Background: each rotor shaft of a toy quadcopter runs in two bearings, one in each plastic half of its arm. A gear on the shaft turns between them.

Requirements, measured along the shaft from one bearing seat's face:
- The other seat's face is 7.2 mm away. The gear's hub between them is 6.0 mm long and about 4 mm across, and needs 0.2 mm of end play.
- Each seat is a hole of 3.5 mm, 2.5 mm deep, with a short lead-in.
- The shaft is 1.95 mm and turns at up to 7,500 rpm.
- The gear's hub rubs on the bearing with up to 0.52 N of thrust. The tooth load across the shaft is about 0.8 N.
- The bearing must not turn or creep out of the plastic.
- Dry, dusty air; no maintenance.
- 800,000 a year.

Two flanges share what the gear leaves: 7.2 - 6.0 - 0.2 = 1.0 mm, so each is 0.5 mm thick. At 4.4 mm across, the flange covers the whole face of the gear's hub, so the gear never rubs on the arm.

The bore is 2.0 mm, which gives the shaft 0.05 mm. With the flange, the bearing is 2.8 mm long. Even if one bush takes all the tooth load, the pressure is 0.8 / (2 x 2.8) = 0.14 MPa, at a rubbing speed of 0.77 m/s. Greased brass carries that, and a ball bearing would cost far more. Dry, the brass would soon wear on the stainless steel shaft, so bore and thrust face get a touch of light synthetic grease at assembly, of a grade that is safe for the arm's ABS. Nobody renews it, and dust that sticks in it grinds, so a run in dusty air over the toy's whole flying life must still show that one greasing is enough.

The outside is 3.55 mm, a press of 0.05 mm in the seat, and knurled against turning. A small taper at the end starts it straight. At 2.3 mm long, it stops 0.2 mm short of the seat's floor, so the flange always seats first.

Free-cutting brass C360 suits bar turning: thrust face, bore and seat are cut in one chucking, which keeps them true to each other.

The model, in build123d:

```python
"""Bush."""

from functools import cache
from build123d import *

BUSH_BORE = 2.0
BUSH_D = 3.55
BUSH_L = 2.3
BUSH_FLANGE = (4.4, 0.5)
BUSH_LEAD = (0.15, 0.3)


@cache
def make_bush():
    """The flange bears on z = 0; the seat's knurl is drawn plain"""
    with BuildPart() as bush:
        with BuildSketch(Plane.XZ):
            r, (flange, thick) = BUSH_D / 2, BUSH_FLANGE
            Polygon((BUSH_BORE / 2, -thick), (flange / 2, -thick), (flange / 2, 0), (r, 0), (r, BUSH_L - BUSH_LEAD[1]), (r - BUSH_LEAD[0], BUSH_L), (BUSH_BORE / 2, BUSH_L), align=None)
        revolve(axis=Axis.Z)
    return bush.part


result = make_bush()
```
